Background: a latch hook turns between two ears on an arm of a coil frame. This part is its pivot.

Measured from the outer face of the first ear:

- First ear to 5.7 mm, gap to 18.4 mm, second ear beyond. The bore through both is 8.5 mm in diameter and ends blind at 24.765 mm.
- Behind the blind end is a 3.175 mm web, with a hole for an M5 countersunk screw from outside.
- The hook fills the gap with 0.15 mm of play at each side; its bore is 8.5 mm.
- The hook pulls sideways with up to 100 N.
- Outside the first ear, 3.8 mm is free before the arm's main face. The ear is rounded to 6.35 mm radius, and nothing may overhang it.
- Non-magnetic. Removable, to change a hook. 10 a year.

Since the pivot must come out again, I use a headed pin, drawn in from the far side by the M5 screw. The head is 12.7 mm in diameter, to match the ear, and 3.81 mm thick, which brings it level with the arm's face.

The shank is 8.4 mm in diameter, so the hook turns freely with 0.1 mm of play. It is as long as the bore is deep, 24.765 mm. The screw therefore holds the pin without squeezing the ears on to the hook.

The M5 thread is 16 mm deep, and its 4.2 mm tap drill runs on through the head. Even so bored, the pin sees less than 10 MPa from 100 N between the ears. Acetal is ample, and the pin is turned from rod with 0.4 mm chamfers at both ends.

The part in CadQuery (millimetres):

```python
"""Latch pin."""

import cadquery as cq

IN = 25.4
SHEET = 0.125 * IN
END_CHAMFER = 0.4
M5_D, M5_PITCH = 5, 0.8
TAPPED = 16
RING_T = 1.25 * IN
HEAD_T = 0.15 * IN
EAR_R = 0.25 * IN
LATCH_PIN_D, LATCH_BORE = 8.5, RING_T - HEAD_T - SHEET


def headed_pin(d, length, head_d):
    return (
        cq.Workplane("XY")
        .circle(head_d / 2)
        .extrude(HEAD_T)
        .faces("<Z")
        .workplane()
        .circle(d / 2)
        .extrude(length)
        .faces("<Z or >Z")
        .edges()
        .chamfer(END_CHAMFER)
        .faces("<Z")
        .workplane()
        .hole(M5_D, TAPPED)
    )


LATCH_PIN = (LATCH_PIN_D - 0.1, LATCH_BORE, 2 * EAR_R)

result = (
    headed_pin(*LATCH_PIN)
    .faces(">Z")
    .workplane()
    .hole(M5_D - M5_PITCH)  # the tap drill runs on through the head
)
```
